- One of two pins on which a drone's arm folds. Eight are needed a year.
- Datum: the side face of the arm's hinge, square to the fold axis.
- Inward, the hinge has a 10 mm reamed seat, over 7 mm deep. The pin stays with the hinge.
- Outward, the hub's nylon cheek begins at 0.3 mm and ends at about 14.7 mm. Its bore is 14 mm, and the pin turns in it by 88°, by hand, without grease.
- One M4 × 70 bolt with a locknut (5 mm high, 8.1 mm over corners) runs through both pins of an arm. The two hinge faces are 27.4 mm apart.
- Load: 340 N across the pin at proof, centred in the cheek.
- Rain and grit.

The pin has to turn dry in nylon and stay with the hinge. I turn it from acetal, which slides well and doesn't rust. Eight pieces are quick work on a lathe.

A 9.92 mm spigot, 7 mm long, sits in the hinge. The bolt pulls the shoulder behind it onto the hinge's face, so the 13.92 mm journal turns in the cheek. The load acts 7.5 mm from that shoulder. It bends the bored spigot with 340 × 7.5 = 2,550 N·mm, or 28 MPa, even if the bolt's clamping is ignored.

The journal is 28 mm long, so it stands out of the cheek as a knob. A pocket 10.5 mm wide and 10 mm deep sinks the bolt's head or nut into that knob, beyond the loaded length. The two pocket floors are then 27.4 + 2 × 18 = 63.4 mm apart, which leaves 6.6 mm of bolt for the 5 mm nut.

The part in FreeCAD (millimetres):

```python
"""Pivot pin. The bolt draws its shoulder onto the hinge, and its journal turns in the hub."""

import FreeCAD as App
import Part
from FreeCAD import Vector

LEAD_IN = 0.5
M4_CLEAR = 4.5
PIN_D, PIN_L, PIN_PLAY = 14, 28, 0.08
SPIGOT_D = 10
SPIGOT_L = 7
PIN_POCKET_D = 10.5
PIN_POCKET_L = 10

journal = Part.makeCylinder((PIN_D - PIN_PLAY) / 2, PIN_L)
rims = [e for e in journal.Edges if isinstance(e.Curve, Part.Circle)]
journal = journal.makeChamfer(LEAD_IN, rims)

spigot = Part.makeCylinder((SPIGOT_D - PIN_PLAY) / 2, SPIGOT_L, Vector(0, 0, -SPIGOT_L))
tip = [e for e in spigot.Edges if e.CenterOfMass.z < -SPIGOT_L + 0.01]
spigot = spigot.makeChamfer(LEAD_IN, tip)

pin = journal.fuse(spigot).removeSplitter()

bore = Part.makeCylinder(M4_CLEAR / 2, PIN_L + SPIGOT_L + 2, Vector(0, 0, -SPIGOT_L - 1))
pocket = Part.makeCylinder(PIN_POCKET_D / 2, PIN_POCKET_L + 1, Vector(0, 0, PIN_L - PIN_POCKET_L))
pin = pin.cut(bore).cut(pocket)

result = pin
Part.show(result)
```
